- Turns with a hose arm on a washing robot and passes water down into a fixed body, wherever the arm points.
- Datum: underside of the body's flange, z up.
- Bearings 17 x 26 x 5: lower faces at z -25.5 and 42.5. O-rings of 17 bore at z 2.5, 11 and 29. Water gallery: z 15 to 25.
- Arm's head: thread M20 x 1.5, seated at z 60, with 15 of thread in a hole 17.5 deep. It may stop at any angle.
- A friction jaw of 17 bore grips from z -42 to -27 and must not drop off.
- Load: 50 N at 710 mm from the axis, in any direction of the arm.
- Water: 8 l/min, up to 6 bar.
- 300 a year.

Water and sliding seals call for stainless steel, and 303 turns well. Hexagon bar of 22 across flats leaves a spanner grip below the thread without milling.

One diameter of 17 runs from the bottom through jaw, O-rings and both bearings. A shoulder seats on the upper bearing; circlips lie under the lower bearing and under the jaw.

The arm's moment is 50 x 0.71 = 35.5 N m. With a 6 mm bore the 17 mm section has a modulus of 475 mm³ and sees 75 MPa at the upper bearing. The water leaves through a 5 mm cross hole at z 20, where 63% of the moment remains. At its worst angle that section sees about 87 MPa, well below the yield of 303, so the head's angle needn't be timed to the thread.

The bore is drilled from the top and ends at z 15, so the lower end stays closed. A relief at the thread's root lets the head seat fully.

The spindle enters the body from above, so its cross hole slides past the O-ring at z 29, and both circlip grooves slide past all three O-rings. The body squeezes the rings by 0.3 mm, and they spring back that far into the hole, where a sharp edge could cut them. So the hole's mouths are rounded to a radius of 0.3 mm, the grooves' outer edges to 0.1 mm, and all of them are polished. The circlips keep 0.3 mm of the grooves' depth to bear on.

The model, in FreeCAD:

```python
"""Swivel spindle."""

import math
import FreeCAD as App
import Part
from FreeCAD import Vector

PORT_Z = 20
SPINDLE_D, SPINDLE_FLATS = 17, 22
SWIVEL_BEARING_Z = (-25.5, 42.5)
SWIVEL_HEAD_Z = 60
M20 = (20, 1.5)
SPINDLE_THREAD = 12.5
DRAG_Z = (-42, -27)
G6 = -0.01
CIRCLIPS = {12: (11.5, 1.1, 1.0, 1.8, 3.3), 15: (14.3, 1.1, 1.0, 2.2, 3.6), 17: (16.2, 1.1, 1.0, 2.3, 3.8), 20: (19, 1.3, 1.2, 2.6, 4)}  # DIN 471: groove, slot, thickness, band, lug


def stepped(start, *steps, edge=0.5):
    """(diameter, z) along a turned face from steps of (diameter, z at its end); standing corners are chamfered, and a fit is led in over 1 mm."""
    out, edge_d = [], -2 * edge
    sizes = [None, *(d for d, _ in steps), None]
    for k, (d, end) in enumerate(steps):
        before, after = (math.inf if other is None else (other - d) / edge_d for other in (sizes[k], sizes[k + 2]))
        out += [(d + edge_d, start), (d, start + edge)] if before >= 1.5 else [(d, start + (before > 0))]
        out += [(d, end - edge), (d + edge_d, end)] if after >= 1.5 else [(d, end - (after > 0))]
        start = end
    return out


def turned(rows):
    """A closed outline of (diameter, z), revolved about z."""
    points = [Vector(d / 2, 0, z) for d, z in rows]
    section = Part.Face(Part.makePolygon(points + points[:1]))
    # The seam lies at the middle of a flat, clear of the hexagon's corners
    return section.revolve(Vector(0, 0, 0), Z, 360).rotated(Vector(0, 0, 0), Z, 30)


def groove_room(mouth, floor, z, width):
    past = mouth + 2
    return turned([(floor, z), (past, z), (past, z + width), (floor, z + width)])


def clip_groove(d, face, way):
    """The DIN 471 groove whose circlip retains a face; way points from that face to the clip."""
    floor, slot = CIRCLIPS[d][:2]
    return d, floor, face if way > 0 else face - slot, slot


def drill_point(d):
    return d / 2 / math.tan(math.radians(59))


def drilled(at, along, d, depth):
    """A blind hole with its drill point."""
    hole = Part.makeCylinder(d / 2, depth, at, along)
    return hole.fuse(Part.makeCone(d / 2, 0.005, drill_point(d), at + along * depth, along))


def hexagon(flats, z=0):
    r = flats / 2 / math.cos(math.radians(30))
    corners = [Vector(r * math.cos(math.radians(a)), r * math.sin(math.radians(a)), z) for a in range(0, 360, 60)]
    return Part.Face(Part.makePolygon(corners + corners[:1]))


Y = Vector(0, 1, 0)
Z = Vector(0, 0, 1)
SWIVEL_HIGH = SWIVEL_BEARING_Z[1]
SPINDLE_START, SPINDLE_END = DRAG_Z[0] - 3.5, SWIVEL_HEAD_Z + SPINDLE_THREAD
SPINDLE_OUT = stepped(SPINDLE_START, (SPINDLE_D + G6, SWIVEL_HIGH + 5), (19.5, SWIVEL_HIGH + 7), (25.6, SWIVEL_HEAD_Z), (M20[0], SPINDLE_END))
SPINDLE_CLIPS = [clip_groove(SPINDLE_D, face, -1) for face in (SWIVEL_BEARING_Z[0], DRAG_Z[0] - 0.2)]  # under the bearing, and under the jaw
SPINDLE_RELIEF = (25.6, 17.7, SWIVEL_HEAD_Z, 2.65)  # of the thread
SPINDLE_BORE = drilled(Vector(0, 0, SPINDLE_END), -Z, 6, SPINDLE_END - PORT_Z + 5)
SPINDLE_CROSS = Part.makeCylinder(5 / 2, SPINDLE_D, Vector(0, SPINDLE_D / 2, PORT_Z), -Y)  # small enough to bear the arm's bending wherever the thread stops the head
# Edges that slide past the O-rings are rounded and polished: z, reach along z, radius
SPINDLE_ROUNDS = [(PORT_Z, 3, 0.3), *[(z + width / 2, 1, 0.1) for _, _, z, width in SPINDLE_CLIPS]]

spindle = turned(SPINDLE_OUT + [(0, SPINDLE_END), (0, SPINDLE_START)])
spindle = spindle.common(hexagon(SPINDLE_FLATS, SPINDLE_START).extrude(Z * (SPINDLE_END - SPINDLE_START)))
for groove in SPINDLE_CLIPS + [SPINDLE_RELIEF]:
    spindle = spindle.cut(groove_room(*groove))
spindle = spindle.removeSplitter()
spindle = spindle.cut(SPINDLE_BORE).cut(SPINDLE_CROSS)
for z, reach, radius in SPINDLE_ROUNDS:
    middles = [(edge, edge.valueAt((edge.FirstParameter + edge.LastParameter) / 2)) for edge in spindle.Edges]
    spindle = spindle.makeFillet(radius, [edge for edge, at in middles if abs(at.z - z) < reach and math.hypot(at.x, at.y) > SPINDLE_D / 2 - 0.1])

result = spindle
Part.show(result)
```
